Two upright walls, 18 mm apart on a table, hold a small gear drive. Datum: the width screw's axis along the table, and the table's top.

- Shafts pass square through the walls: the screw at 0, 47 mm up; a pinion shaft at -26.0, 32 mm up; an input shaft at -52.2, 17.5 mm up. Gears of 30 mm centre distance join the last two.
- Bearings are 10 x 22 x 6, flanged: the input shaft has one in each wall, the pinion shaft one in the rear wall. In the front wall its 13 mm shank runs free. The screw's bush is 14 mm and sits in the rear wall.
- A motor shelf, 48 mm wide, is fixed to the rear wall, centred over the input shaft and 46 mm up. With the motor it loads the wall with about 1.2 N m, and it must line up with the input shaft.
- The table has M4 screw holes at -71 and 9, and 5 mm dowel holes at -35 and -5.
- A cover joins the walls' tops.
- 40 walls a year.

The gears' centre distance and the motor's alignment decide this part, so all the seats and the shelf's dowel holes are cut in one set-up. I mill it from S235 plate, 94 x 59 x 8 mm.

One drawing serves front and rear. The front wall doesn't need the pinion's seat, the bush's bore or the shelf's holes, but the shafts pass through them with room to spare. That halves the programs and set-ups.

The two 22 mm seats leave 8 mm of steel between them. The shelf gets two M5 threads 18 mm apart and two 6 mm dowel holes 36 mm apart. The nearer dowel hole leaves 2.2 mm to the pinion's seat, enough for a pin that only locates.

With 1.2 N m on the section through both seats, about 61 mm of steel remains: 1,200 / (61 x 8² / 6) = 2 MPa. The foot has M4 threads and blind dowel holes; the top has two M3 threads for the cover.

The part in build123d (millimetres):

```python
"""Stand wall. The width screw's axis lies at x = 25, and the table's top at z = 0."""

from dataclasses import dataclass
from math import cos, radians, sin
from build123d import *

UP = (0, 0, 1)
DOWN = (0, 0, -1)
FORE = (0, -1, 0)
FOOT = (Align.CENTER, Align.CENTER, Align.MIN)
PITCH = {3: 0.5, 4: 0.7, 5: 0.8, 6: 1, 8: 1.25, 10: 1.5, 12: 1.75, 16: 2}
LEAD_IN = 0.5
BASE_TOP = 65
TABLE_GAP = 81
TABLE_T = 12
TABLE_UNDER = BASE_TOP + TABLE_GAP
TABLE_TOP = TABLE_UNDER + TABLE_T
GUIDE_SEAT = 1
CARRIAGE_H = 16
SADDLE = (34, 46, 10)
PLATE_H = 45
GUIDE_Z = TABLE_TOP - GUIDE_SEAT
SADDLE_Z = GUIDE_Z + CARRIAGE_H
PLATE_Z = SADDLE_Z + SADDLE[2]
PLATE_TOP = PLATE_Z + PLATE_H
RAIL_H = 11
GROOVE_Z = 8
RAIL_Z = PLATE_TOP - RAIL_H
AXIS_X = 25
ROLLER_D = 40
AXIS_Z = RAIL_Z + GROOVE_Z - ROLLER_D / 2
MODULE = 1
ROLLER_TEETH = 44
PINION_TEETH = 16
GEAR_TEETH = 30
PINION_BEARING, MOTOR_BEARING = 210, 209  # directions from the shaft before
STAND_BEARING = (10, 22, 6, 13.8)
WALL_X = (-52, 42)
WALL_T = 8
WALL_H = 59
WALL_SCREW_X = (-46, 34)
WALL_DOWEL_X = (-10, 20)
WALL_DOWEL = (5, 20)
SCREW_BUSH_D = 14
SHELF_Z = 204
SHELF_SCREW_X = 9
SHELF_DOWEL_X = 18
SHELF_DOWEL = (6, 55)


def toward(x, z, distance, bearing):
    return x + distance * cos(radians(bearing)), z + distance * sin(radians(bearing))


PINION_X, PINION_Z = toward(AXIS_X, AXIS_Z, MODULE * (ROLLER_TEETH + PINION_TEETH) / 2, PINION_BEARING)
MOTOR_X, MOTOR_Z = toward(PINION_X, PINION_Z, MODULE * GEAR_TEETH, MOTOR_BEARING)


@dataclass(frozen=True)
class Holes:
    """Like holes, from their mouths along way; seat is a counterbore's diameter and depth."""
    kind: str
    d: float
    spots: list
    way: tuple
    depth: float
    through: bool = True
    seat: tuple = None
    pitch: float = 0

    @property
    def core_depth(self):
        return self.depth + 3 * self.pitch


def tapped(m, spots, way, depth, through=False, pitch=None):
    return Holes("tapped", m, spots, way, depth, through, pitch=pitch or PITCH[m])


def reamed(d, spots, way, depth, through=True):
    return Holes("reamed", d, spots, way, depth, through)


def drill(*groups):
    """Cuts holes into the part that is being built."""
    for h in groups:
        with Locations(*[Plane(spot, z_dir=h.way) for spot in h.spots]):
            Cylinder(h.d / 2, h.depth, align=FOOT, mode=Mode.SUBTRACT)
            if h.seat:
                Cylinder(h.seat[0] / 2, h.seat[1], align=FOOT, mode=Mode.SUBTRACT)
            if h.kind == "tapped" and not h.through:
                Cylinder(round(h.d - h.pitch, 1) / 2, h.core_depth, align=FOOT, mode=Mode.SUBTRACT)
            if h.kind == "reamed" and h.d >= 8:
                Cone(h.d / 2 + LEAD_IN, h.d / 2, LEAD_IN, align=FOOT, mode=Mode.SUBTRACT)
                if h.through:
                    with Locations((0, 0, h.depth - LEAD_IN)):
                        Cone(h.d / 2, h.d / 2 + LEAD_IN, LEAD_IN, align=FOOT, mode=Mode.SUBTRACT)


def slab(x, y, z, mode=Mode.ADD):
    """A box between pairs of coordinates, in the part that is being built."""
    with Locations((min(x), min(y), min(z))):
        Box(abs(x[1] - x[0]), abs(y[1] - y[0]), abs(z[1] - z[0]), align=Align.MIN, mode=mode)


def shelf_spots(dx, y, about=(0, 0)):
    return [(about[0] + i * dx, y, about[1]) for i in (-1, 1)]


SHELF_ON_WALL = (MOTOR_X, SHELF_Z - TABLE_TOP)
WALL_HOLES = [
    reamed(STAND_BEARING[1], [(PINION_X, WALL_T, PINION_Z - TABLE_TOP), (MOTOR_X, WALL_T, MOTOR_Z - TABLE_TOP)], FORE, WALL_T),  # the outer rings slip in
    reamed(SCREW_BUSH_D, [(AXIS_X, WALL_T, AXIS_Z - TABLE_TOP)], FORE, WALL_T),
    reamed(SHELF_DOWEL[0], shelf_spots(SHELF_DOWEL_X, WALL_T, SHELF_ON_WALL), FORE, WALL_T),
    tapped(5, shelf_spots(SHELF_SCREW_X, WALL_T, SHELF_ON_WALL), FORE, WALL_T, through=True),
    tapped(4, [(x, WALL_T / 2, 0) for x in WALL_SCREW_X], UP, 10),
    reamed(WALL_DOWEL[0], [(x, WALL_T / 2, 0) for x in WALL_DOWEL_X], UP, WALL_DOWEL[1] - TABLE_T + 1.5, through=False),
    tapped(3, [(x + 2 * (x > 0), WALL_T / 2, WALL_H) for x in WALL_SCREW_X], DOWN, 5.5),
]

with BuildPart() as wall:
    slab(WALL_X, (0, WALL_T), (0, WALL_H))
    drill(*WALL_HOLES)

result = wall.part
```
